Design the end flange of a stainless gas meter, one for each end, so 6,000 a year. It bolts to an EN 1092-1 type 11 B1 flange, DN 50 PN 40: 165 mm outside, 20 mm thick, four 18 mm holes on 125 mm, raised face 102 x 3 mm. The plant's pipe behind that flange is 60.3 x 2.9 mm, so its bore is 54.5 mm. At the back, 48 mm from the raised face, it joins our 316L meter tube, which is 56.5 mm outside and 49.2 mm in the bore. The gas should meet no step on its way in or out, since a sensor reads the flow further on. Proof pressure is 60 bar, gas temperature -40 to 180 °C, and the meter stands outdoors.

The standard fixes the disc; the passage from one bore to the other is mine. I taper it from 54.5 to 49.2 mm over 40 mm, under 4° a side, so the gas meets no step. The last 8 mm is parallel, which gives the butt weld an even wall of 3.65 mm. At 60 bar that wall sees 6 MPa x 24.6 / 3.65 = 40 MPa.

The material is 316L, like the tube, so the weld joins equal steels. At 6,000 a year a drop forging wastes far less steel than turning a 165 mm disc with a 75 mm hub from bar. The hub runs down to the weld end in a cone, with R6 at its root and at its end, which suits both the die and the bolt load. Both sides are then turned and the bolt holes drilled. The rim has 1 mm chamfers for the hands that lift it.

The part in OpenSCAD (millimetres):

```openscad
// Flange.

$fn = 180;

WELD_R = 28.25;
// the bore narrows from the line's 60.3 x 2.9 to schedule 80, which leaves 3.65 of wall at the welds
LINE_R = 27.25;
BORE_R = 24.6;
FLANGE_R = 82.5;
FLANGE_T = 20;
FLANGE_H = 48;
FACE_R = 51;
FACE_H = 3;
HUB_R = 37.5;
HUB_H = 40;
BOLT_R = 62.5;
BOLT_D = 18;
eps = 0.1;

// Profile points are [radius, height], with a fillet radius where the corner is rounded.
FLANGE_FRONT = [[FACE_R, 0], [FACE_R, FACE_H, 1.5], [FLANGE_R - 1, FACE_H], [FLANGE_R, FACE_H + 1]];
FLANGE_BACK = [[FLANGE_R, FLANGE_T - 1], [FLANGE_R - 1, FLANGE_T], [HUB_R, FLANGE_T, 6], [WELD_R, HUB_H, 6], [WELD_R, FLANGE_H]];
FLANGE_BORE = [[BORE_R, FLANGE_H], [BORE_R, HUB_H], [LINE_R, 0]];

function xy(p) = [p[0], p[1]];
function unit(v) = v / norm(v);

// The arc of radius r that rounds the corner p between its neighbours a and b.
function arc(a, p, b, r, steps = 24) =
    let (
        u = unit(a - p),
        v = unit(b - p),
        corner = acos(u * v),
        centre = p + unit(u + v) * r / sin(corner / 2),
        start = p + u * r / tan(corner / 2) - centre,
        from = atan2(start[1], start[0]),
        sweep = sign(cross(-u, v)) * (180 - corner)
    )
    [for (i = [0:steps]) centre + r * [cos(from + sweep * i / steps), sin(from + sweep * i / steps)]];

// A flat face through the points, with the corners rounded that name a radius.
module outline(points) {
    n = len(points);
    polygon([
        for (i = [0:n - 1])
            let (p = points[i])
            each len(p) == 3
                ? arc(xy(points[(i + n - 1) % n]), xy(p), xy(points[(i + 1) % n]), p[2])
                : [p]
    ]);
}

difference() {
    rotate_extrude()
        outline(concat(FLANGE_FRONT, FLANGE_BACK, FLANGE_BORE));
    for (angle = [45:90:315])
        rotate([0, 0, angle])
            translate([BOLT_R, 0, -eps])
                cylinder(h = FLANGE_T + 2 * eps, d = BOLT_D);
}
```
